The output shaft of a pump's gear motor leaves through a thin steel cover, and needs a bearing there that takes the cam's side load.

Interfaces, measured from the cover's underside:
- Cover collar: bore 11.0 mm, 2.1 mm long. The bearing goes in from below and must not work its way out upward.
- Shaft journal: 6.95 mm, with 0.05 mm play.
- The output gear turns just below, its top face at -0.8. The bearing limits its upward movement to 0.3 mm.
- Above the collar, the bearing must stay inside the collar's 12 mm outside diameter.

Load 95 N sideways at 4 to 5 rpm, greased once for life. The visible end should not tarnish. Volume: 300,000 a year, low cost.

At this volume a short flanged ring is cheapest cold headed from wire and pierced, with hardly any waste. Brass heads well and makes a good slow bearing against steel. Nickel plating keeps the visible end bright. The bore is reamed after plating, so that the shaft runs on brass.

The body is 11.04 mm across, a 0.04 mm press fit in the collar, with a 0.4 mm chamfer to start it. A 12.4 mm flange below stops against the cover, so the bush cannot leave upward. The flange is 0.5 mm thick, which leaves the gear its 0.3 mm.

The body rises 2.5 mm above the datum, so the bore is 3.0 mm long in all, or 2.6 mm between its 0.2 mm chamfers. The pressure is 95 / (6.95 × 2.6) = 5 MPa, modest for greased brass at this speed.

The part in build123d (millimetres):

```python
"""Output bush. Pressed into the cover's collar from inside, up to its flange; z = 0 is the underside of the cover."""

from build123d import *

COVER_T = 0.8
COLLAR_BORE_D = 11.0
JOURNAL_D = 7.0
BUSH_H = 1.7
BUSH_FLANGE_D, BUSH_FLANGE_H, PRESS_GRIP = 12.4, 0.5, 0.04
UP = (Align.CENTER, Align.CENTER, Align.MIN)
DOWN = (Align.CENTER, Align.CENTER, Align.MAX)
TIP_CHAMFER = 0.4
TAIL_CHAMFER = 0.2

with BuildPart() as bush:
    Cylinder((COLLAR_BORE_D + PRESS_GRIP) / 2, COVER_T + BUSH_H, align=UP)
    Cylinder(BUSH_FLANGE_D / 2, BUSH_FLANGE_H, align=DOWN)
    Hole(JOURNAL_D / 2)
    chamfer(bush.edges().group_by(Axis.Z)[-1].sort_by(SortBy.RADIUS)[-1], TIP_CHAMFER)
    chamfer(bush.edges().filter_by(GeomType.CIRCLE).group_by(SortBy.RADIUS)[0], TAIL_CHAMFER)

result = bush.part
```
